- Bottom half of a desktop disc loader's case. Dry office, about 25 W of heat inside; 3,000 a year.
- Datum: x forward from the disc stack's axis, z up from the desk. Underside at z 43.
- Upper shell: 195 wide, x −282 to 75. Joint at z 92.5 behind x −178, z 72 ahead of x −47, S-curve between. Its screw bosses end at z 164, at (−252.5, ±66) and (65, ±75).
- Chassis: M3 nuts at z 45.5, x −185 and −10, y ±66.5.
- Board: underside z 52, screws at x −256.5 and −166.5, y ±50. Sockets face rear at x −265, y 21 and 38, z 59.
- Rear also: switch cut-out 19.2 × 12.9, lock slot 7 × 3.
- Legs at (−228, ±75), (26, ±75), screwed along axes splayed 16° outward, in upright planes turned 25° from x; each has a tab 6 × 1.8, 20 inward of its screw. Total load 4.3 kg.
- Four stick-on bumpers under the floor, 9.5 across and 3.8 high, at (−254, ±79.5), (25, ±30), each in a raised ring.
- Chute 129 wide, leaving in front above z 54; screws (62, ±40).
- Rejected 120 mm discs slide back at 30° from z 100 at x 0, and out below.

The shell holds many fixings at different heights, so one ABS moulding with 2.5 mm walls does it all. It parts along the S-shaped joint, and one slide forms the rear openings.

The upper shell's bosses end 121 mm above the underside. Four hollow towers rise to them, 13 mm across at the top and about 17 at the foot, with 2 mm walls. Short screws go up inside, so none shows from above. Eight thin ribs stand at least 4 mm above the joint and line the shells up.

Each leg's screw is slanted, so its head gets a seat cut square to it; a flat floor would load one side of the head. Short bosses hold the board at z 52.

A sliding disc at 30° meets the floor about 95 mm behind the stack's axis. The opening runs from x −118 to −38 and is 126 mm wide, 3 mm more than the disc on each side. Nine slots under the board let air in.

The model, in CadQuery:

```python
"""Lower shell."""

from math import acos, cos, degrees, radians, sin, tan
import cadquery as cq

WALL = 2.5
THIN = 2.0
DRAFT, LEAST_DRAFT = 1.5, 0.6
SHUT_OFF = 3  # the lean of an edge along which a mould's halves shut on each other
WALL_R = WALL / 2
BOSS_D, PILOT_D, CLEAR_D, LEAD_IN = 6.0, 2.3, 3.3, 0.4  # for 2.9 tapping screws
SIDES = (1, -1)
REAR_X, SEAM_X, HALF_W, BASE_Z = -282, 75, 97.5, 43
FLANK_R = 600
FLANK_Z = 64
EDGE_R = 4
JOINT_REAR_Z, JOINT_FRONT_Z, JOINT_X, JOINT_R = 92.5, 72, -178, (330, 100)  # the S between the shells
BAND, BELLY_REAR_X, BELLY_HALF, BELLY_END_X, BELLY_DRAFT = 6, -264.5, 87, -50, 2
TOWERS = [(x, s * y) for x, y in ((-252.5, 66), (65, 75)) for s in SIDES]
TOWER_Z, TOWER_D = 164, 13
LOCATORS = (-215, -130, -35, 45)  # ribs that align the shells
REJECT_X, REJECT_HALF = (-118, -38), 63
VENT_X, VENT_SIZE, VENT_PITCH, VENTS = -205, (36, 3), 8, 9
BUMPERS = [(x, s * y) for x, y in ((-254, 79.5), (25, 30)) for s in SIDES]
BUMPER_SEAT = (5.1, 6.4, 1)
SPRUE_AT, SPRUE_PAD_D = (-140, 0), 7  # the sprue is cut off on this pad
LEG_X = (-228, 26)
LEG_Y = 75
LEG_TURN = 25
LEG_SPLAY = 16
WEB_T = 1.8
KEY_X, KEY_L = 19, 6
FLANGE_Y = 66.5
FEET_X = (-185, -10)
CHUTE_HALF = 65
SILL_Z = 54
CHUTE_SCREWS = [(62, s * 40) for s in SIDES]
BOARD_Z = 52
BOARD_T = 1.6
BOARD_SCREWS = [(x, s * 50) for x in (-256.5, -166.5) for s in SIDES]
USB_Y = 21
USB_SIZE = (16.2, 12, 11)
JACK_Y = 38
JACK_SIZE = (14.4, 9, 11)
SWITCH_AT, SWITCH_CUT, LOCK_AT, LOCK_SLOT = (30, 75), (19.2, 12.9), (-8, 77), (7, 3)


def slope(angle):
    return tan(radians(angle))


def polar(radius, angle, about=(0, 0)):
    return (about[0] + radius * cos(radians(angle)), about[1] + radius * sin(radians(angle)))


def block(x0, x1, y0, y1, z0, z1):
    return cq.Workplane(origin=(x0, y0, z0)).box(x1 - x0, y1 - y0, z1 - z0, centered=False)


def post(at, root, tip, d, draft=LEAST_DRAFT):
    """A round boss or core pin: d across at its tip, growing toward its root."""
    length = abs(root - tip)
    up = cq.Vector(0, 0, 1 if root > tip else -1)
    return cq.Workplane(obj=cq.Solid.makeCone(d / 2, d / 2 + length * slope(draft), length, cq.Vector(*at, tip), up))


def rib(x0, x1, y0, y1, root, tip, draft=LEAST_DRAFT):
    """An upright rib or pocket with these sizes at its tip, growing toward its root."""
    (x0, x1), (y0, y1), more = sorted((x0, x1)), sorted((y0, y1)), abs(root - tip) * slope(draft)
    return tapered([(x0, y0), (x1, y0), (x1, y1), (x0, y1)], tip,
                   [(x0 - more, y0 - more), (x1 + more, y0 - more), (x1 + more, y1 + more), (x0 - more, y1 + more)], root)


def tapered(first, z0, second, z1):
    """Flat faces between two polygons whose sides are parallel."""
    a, b = [cq.Vector(*p, z0) for p in first], [cq.Vector(*p, z1) for p in second]
    loops = [a, b, *([a[k - 1], a[k], b[k], b[k - 1]] for k in range(len(a)))]
    faces = [cq.Face.makeFromWires(cq.Wire.makePolygon(loop, close=True)) for loop in loops]
    return cq.Workplane(obj=cq.Solid.makeSolid(cq.Shell.makeShell(faces)))


def ring(inner, outer, root, tip, draft=LEAST_DRAFT):
    """A round wall with these radii at its tip, thickening toward its root."""
    more = abs(root - tip) * slope(draft)
    return (
        cq.Workplane("XZ")
        .polyline([(inner, tip), (outer, tip), (outer + more, root), (inner - more, root)])
        .close()
        .revolve(360, (0, 0, 0), (0, 1, 0))
    )


LEG_PLACES = [cq.Location(cq.Vector(x, s * LEG_Y, BASE_Z), cq.Vector(0, 0, 1), -s * turn)
              for x, turn in zip(LEG_X, (LEG_TURN, 180 - LEG_TURN)) for s in SIDES]
LEG_SEAT = WALL + 1.3


def below_joint(drop=0.0):
    """All that lies under the S-shaped joint between the shells, lowered by drop."""
    turn = degrees(acos(1 - (JOINT_REAR_Z - JOINT_FRONT_Z) / sum(JOINT_R)))
    high, low = JOINT_REAR_Z - drop, JOINT_FRONT_Z - drop
    rear_centre = (JOINT_X, high - JOINT_R[0])
    end = (JOINT_X + sum(JOINT_R) * sin(radians(turn)), low)
    front_centre = (end[0], low + JOINT_R[1])
    middle = polar(JOINT_R[0], 90 - turn, rear_centre)
    return (
        cq.Workplane("XZ")
        .moveTo(*end)
        .lineTo(200, low)
        .lineTo(200, -50)
        .lineTo(-400, -50)
        .lineTo(-400, high)
        .lineTo(JOINT_X, high)
        .threePointArc(polar(JOINT_R[0], 90 - turn / 2, rear_centre), middle)
        .threePointArc(polar(JOINT_R[1], 270 - turn / 2, front_centre), end)
        .close()
        .extrude(200, both=True)
    )


def base(inset, floor_r=0.0, step_r=0.0):
    """The lower shell as a solid: a band under the joint, and a belly that steps in toward the rear. floor_r rounds its bottom and front corners, step_r the
    corner under the band."""
    low, high = BASE_Z + inset, JOINT_REAR_Z + 10
    lean = (JOINT_REAR_Z - low) * slope(1)
    half, rear = HALF_W - 0.3 - inset - lean, REAR_X + inset + lean
    belly_half, front = BELLY_HALF - inset, SEAM_X - inset - lean

    band = rib(rear, front, -half, half, high, low, 1)
    band = band.edges("not (|X or |Y)").edges("<X").fillet(EDGE_R - inset)
    if floor_r:
        band = (
            band.edges()
            .filter(lambda e: e.Center().z < low + 1 or (e.Center().x > front - 1 and e.Center().z < high - 1))
            .fillet(floor_r)
        )

    flare = (half - belly_half) / (BELLY_END_X - BELLY_REAR_X)
    belly_rear, belly_front = BELLY_REAR_X + inset, 120
    front_half = belly_half + flare * (belly_front - BELLY_REAR_X)
    plan = (
        cq.Sketch()
        .polygon([(belly_rear, -belly_half), (belly_front, -front_half), (belly_front, front_half),
                  (belly_rear, belly_half), (belly_rear, -belly_half)])
        .vertices()
        .fillet(3.5 - inset + floor_r)
    )
    belly = cq.Workplane(origin=(0, 0, low)).placeSketch(plan).extrude(high - low, taper=-BELLY_DRAFT)
    if floor_r:
        belly = belly.edges("<Z").fillet(floor_r)

    step = below_joint(BAND - inset).cut(belly)
    if step_r:
        # runs on all round the belly
        step = step.edges(cq.selectors.NearestToPointSelector((BELLY_REAR_X, 0, high))).fillet(step_r)
    return band.cut(step)


def tower(at, inset=0.0):
    """A hollow column that takes a screw from below"""
    return post(at, BASE_Z - inset + (inset == 0), TOWER_Z - inset * WALL / THIN, TOWER_D - 2 * inset, 0.95)


def chute_notch():
    return rib(SEAM_X - 2 * THIN, SEAM_X, -CHUTE_HALF, CHUTE_HALF, JOINT_FRONT_Z + 1, SILL_Z, SHUT_OFF)


def rear_windows():
    """USB B socket, 5.5 x 2.1 jack, rocker switch and 3 x 7 lock slot"""
    top = BOARD_Z + BOARD_T
    cuts = [((USB_Y, top + USB_SIZE[2] / 2), (USB_SIZE[1] + 1, USB_SIZE[2] + 1)), ((JACK_Y, top + JACK_SIZE[2] / 2), (JACK_SIZE[1] + 1, JACK_SIZE[2] + 1)),
            (SWITCH_AT, SWITCH_CUT), (LOCK_AT, LOCK_SLOT)]
    return [block(BELLY_REAR_X - 6, BELLY_REAR_X + WALL + 1, y - w / 2, y + w / 2, z - h / 2, z + h / 2) for (y, z), (w, h) in cuts]


def leg_seat():
    """A boss whose top is square to the leg's screw"""
    lean = radians(LEG_SPLAY)
    at = (LEG_SEAT * slope(LEG_SPLAY), 0)
    top = cq.Plane(origin=(*at, LEG_SEAT), xDir=(cos(lean), 0, -sin(lean)), normal=(sin(lean), 0, cos(lean)))
    return post(at, 1, 7, 7.5).cut(cq.Workplane(top).rect(30, 30).extrude(15))


def make_locators():
    locators = cq.Workplane()
    for x in LOCATORS:
        joint = JOINT_REAR_Z if x < JOINT_X / 2 else JOINT_FRONT_Z
        edge = HALF_W - WALL - 0.3 - (joint + 4 - FLANK_Z) ** 2 / (2 * FLANK_R)
        for s in SIDES:
            locators = locators.union(rib(x - 0.5, x + 0.5, s * (edge - 3), s * edge, BASE_Z, joint + 4))
            locators = locators.union(
                rib(x - 0.5, x + 0.5, s * min(edge - 3, BELLY_HALF + (x - BELLY_REAR_X) / 25 - 5), s * HALF_W, BASE_Z, joint - 5))
    return locators.intersect(base(WALL / 2))


def floor_openings():
    floor = (0, 0, BASE_Z)
    reject = (
        cq.Workplane(origin=floor)
        .center(sum(REJECT_X) / 2, 0)
        .rect(REJECT_X[1] - REJECT_X[0], 2 * REJECT_HALF)
        .extrude(6)
        .edges("|Z")
        .fillet(5)
    )
    vents = cq.Workplane(origin=floor).center(VENT_X, 0).rarray(1, VENT_PITCH, 1, VENTS).slot2D(*VENT_SIZE).extrude(6)
    screws = (
        cq.Workplane(origin=floor)
        .pushPoints([*CHUTE_SCREWS, *((x, s * FLANGE_Y) for x in FEET_X for s in SIDES)])
        .circle(CLEAR_D / 2)
        .extrude(6)
    )
    leg_screw = cq.Workplane().center(0.6, 0).slot2D(4.6, CLEAR_D).extrude(6)
    leg_key = (
        cq.Workplane()
        .center(KEY_X / cos(radians(LEG_SPLAY)) + 0.3, 0)
        .rect(KEY_L + 1.6, WEB_T + 0.3)
        .extrude(6)
    )
    legs = [cq.Workplane(obj=cut.val().moved(place)) for place in LEG_PLACES for cut in (leg_screw, leg_key)]
    return [reject, vents, screws, *legs]


def make_lower_shell():
    shell = base(0, step_r=WALL_R).intersect(below_joint())
    shell = shell.cut(base(WALL, WALL_R)).cut(chute_notch())

    seat = leg_seat().val()
    added = [make_locators(), *(tower(at) for at in TOWERS), *(cq.Workplane(obj=seat.moved(place)) for place in LEG_PLACES)]
    added += [post(at, BASE_Z + 1, BOARD_Z, BOSS_D) for at in BOARD_SCREWS]
    added += [ring(*BUMPER_SEAT[:2], BASE_Z, BASE_Z - BUMPER_SEAT[2], DRAFT).translate((*at, 0)) for at in BUMPERS]
    added.append(post(SPRUE_AT, BASE_Z, BASE_Z - BUMPER_SEAT[2], SPRUE_PAD_D, 30))
    for part in added:
        shell = shell.union(part)

    removed = [tower(at, THIN) for at in TOWERS]
    removed.append(cq.Workplane(origin=(0, 0, TOWER_Z - 4)).pushPoints(TOWERS).circle(CLEAR_D / 2).extrude(4))
    removed.append(cq.Workplane(origin=(0, 0, BASE_Z)).pushPoints(BOARD_SCREWS).circle(PILOT_D / 2).extrude(BOARD_Z - BASE_Z))
    removed += [post(at, BOARD_Z, BOARD_Z - LEAD_IN, PILOT_D, 45) for at in BOARD_SCREWS]
    removed += floor_openings()
    removed += rear_windows()
    for part in removed:
        shell = shell.cut(part)
    return shell


result = make_lower_shell()
```
